In a weld scanner's probe holder, this arm joins a sprung slider to the pivot on which the probe's fork rolls. Datum: the pivot's axis, with z along it; y runs along the arm.

- Pivot: 8 mm shoulder screw in two flanged plastic bushes, 10 mm outside, flanges 1 mm thick. The space for arm and flanges is 16.1 mm high.
- A 3 mm pin in the fork, at y = −14, should limit the roll to about 10° each way.
- The slider's lug meets the arm at x = 8. From it, two 4 mm dowels stand out 6 mm at y = −50 and −26.5, and an M4 hand screw comes through at y = −36. The slider's own face is at y = −54.5.
- Load: 180 N along y, acting 78 mm below the arm's middle, if the probe catches.
- The fork must come off by hand.

Six a year, in water.

The arm is a 6061 bar, 16 mm wide and 63 long, milled from above, from the lug's side and, for the slot, from its end. Its height follows from the pivot: 16.1 mm less two flanges, less 0.3 mm of end play, is 13.8 mm.

The hand screw only clamps, because a hand-tight M4 would slip. The catch brings 180 × 78 = 14 N m, and the dowels take it over their 23.5 mm spacing with 600 N each, or 48 MPa in shear. The one in the round hole also holds the 180 N itself, which makes 620 N and 50 MPa. One dowel enters a reamed 4.02 mm hole, the other a slot open at the arm's end, so their spacing need not match exactly.

For the roll limit I drill an 8 mm hole round the 3 mm pin. That leaves 2.5 mm on each side at a radius of 14, which is 10 degrees, and saves a separate stop.

The end stays 0.3 mm off the slider, so the arm seats on the lug alone.

CAD program (build123d, mm):

```python
"""Cross arm. About the roll axis."""

import math
from build123d import *

PIVOT_L = 16
BUSH_D = 10
BUSH_FLANGE = 1
EYE_RELIEF = 0.2  # off the arm's height: with the shoulder's 0.1 over, the arm has 0.3 of end play
BAR_Y = -90
BAR_W = 30
HOLDER_RAIL = dict(w=9, h=6.5, length=65, pitch=40, sink=3.5, top=10, gap=2, wide=20, long=39.9, steel=29.9, holes=(16, 15), deep=3)
HOLDER_Y = BAR_Y + BAR_W / 2 + 5
SLIDER_Y, SLIDER_T = HOLDER_Y + HOLDER_RAIL["top"], 5.5
CROSS_W = 16
CROSS_H = PIVOT_L - 2 * BUSH_FLANGE - EYE_RELIEF
CROSS_KNOB_Y = -36
CROSS_DOWELS = (-50, -26.5)
CROSS_SLOT_END = -47.5
STOP_PIN = 14
PITCHES = {2: 0.4, 2.5: 0.45, 3: 0.5, 4: 0.7, 5: 0.8, 6: 1, 8: 1.25, 10: 1.5}
LEAD_IN, POINT = 0.3, math.tan(math.radians(31))
PX = (1, 0, 0)
MX = (-1, 0, 0)
PY = (0, 1, 0)
PZ = (0, 0, 1)
MZ = (0, 0, -1)
CUT = Mode.SUBTRACT
HOLES = []  # every hole made so far, for the drilling programs


def aim(at, way):
    """A place whose z points along way."""
    return Plane(at, z_dir=way).location


def outline(plane, corners):
    """A sketch through corners (u, v) or (u, v, radius)."""
    with BuildSketch(plane) as shape:
        Polygon(*[c[:2] for c in corners], align=None)
        for c in corners:
            if len(c) > 2 and c[2]:
                fillet(shape.vertices().sort_by_distance((c[0], c[1], 0))[0], c[2])
    return shape.sketch


def rect(u0, u1, v0, v1, r=0):
    return [(u0, v0, r), (u1, v0, r), (u1, v1, r), (u0, v1, r)]


def prism(axis, low, high, corners, mode=Mode.ADD):
    """Extrudes corners along an axis; they are (y, z) for X, (x, z) for Y and (x, y) for Z."""
    plane, way = {"X": (Plane.YZ.offset(low), PX), "Y": (Plane.XZ.offset(-low), PY), "Z": (Plane.XY.offset(low), PZ)}[axis]
    extrude(outline(plane, corners), amount=high - low, dir=way, mode=mode)


def turned(points, mode=Mode.ADD):
    """Revolves points (diameter, z) about z."""
    revolve(outline(Plane.XZ, [(d / 2, *rest) for d, *rest in points]), Axis.Z, mode=mode)


def hole(steps, way, places, **data):
    """Cuts a hole of steps (diameter, depth) along way at each place."""
    with BuildPart() as cutter:
        turned([(0, 0), *steps])
    add([aim(at, way) * cutter.part for at in places], mode=CUT)
    HOLES.extend(dict(data, at=tuple(at), way=tuple(way), mouth=steps[0][0]) for at in places)


def drilled(d, depth, way, *places, through=True):
    end = [(d, depth + 0.01), (0, depth + 0.01)] if through else [(d, depth), (0, depth + POINT * d / 2)]
    hole([(d, 0), *end], way, places, kind="drill", d=d, depth=depth, through=through)


def tapped(m, depth, way, *places, through=False, pitch=None):
    pitch = pitch or PITCHES[m]
    core, drill_depth = round(m - pitch, 2), depth + 2 * pitch
    end = [(0, depth + 0.01)] if through else [(core, depth), (core, drill_depth), (0, drill_depth + POINT * core / 2)]
    hole([(m, 0), (m, depth + 0.01 * through), *end], way, places, kind="tap", d=m, pitch=pitch, depth=depth, through=through)


def reamed(d, depth, way, *places, through=True):
    """An H7 hole with its lead-in."""
    core = round(d - 0.2, 1)
    end = [(0, depth + 0.01)] if through else [(core, depth), (core, depth + 0.6), (0, depth + 0.6 + POINT * core / 2)]
    hole([(d + 2 * LEAD_IN, 0), (d, LEAD_IN), (d, depth + 0.01 * through), *end], way, places, kind="ream", d=d, depth=depth, through=through)


w, root = CROSS_W / 2, SLIDER_Y + SLIDER_T + 0.3
with BuildPart() as arm:
    prism("Z", -CROSS_H / 2, CROSS_H / 2, [(-w, root), (w, root), (w, 9, 4), (-w, 9, 4)])
    reamed(BUSH_D, CROSS_H, MZ, (0, 0, CROSS_H / 2))
    drilled(8, CROSS_H, MZ, (0, -STOP_PIN, CROSS_H / 2))  # limits the roll
    tapped(4, 10, MX, (w, CROSS_KNOB_Y, 0))
    prism("X", -w, w, rect(root, CROSS_SLOT_END, -2.02, 2.02), CUT)  # a slot for one dowel, a hole for the other
    reamed(4.02, 7, MX, (w, CROSS_DOWELS[1], 0), through=False)

result = arm.part
```
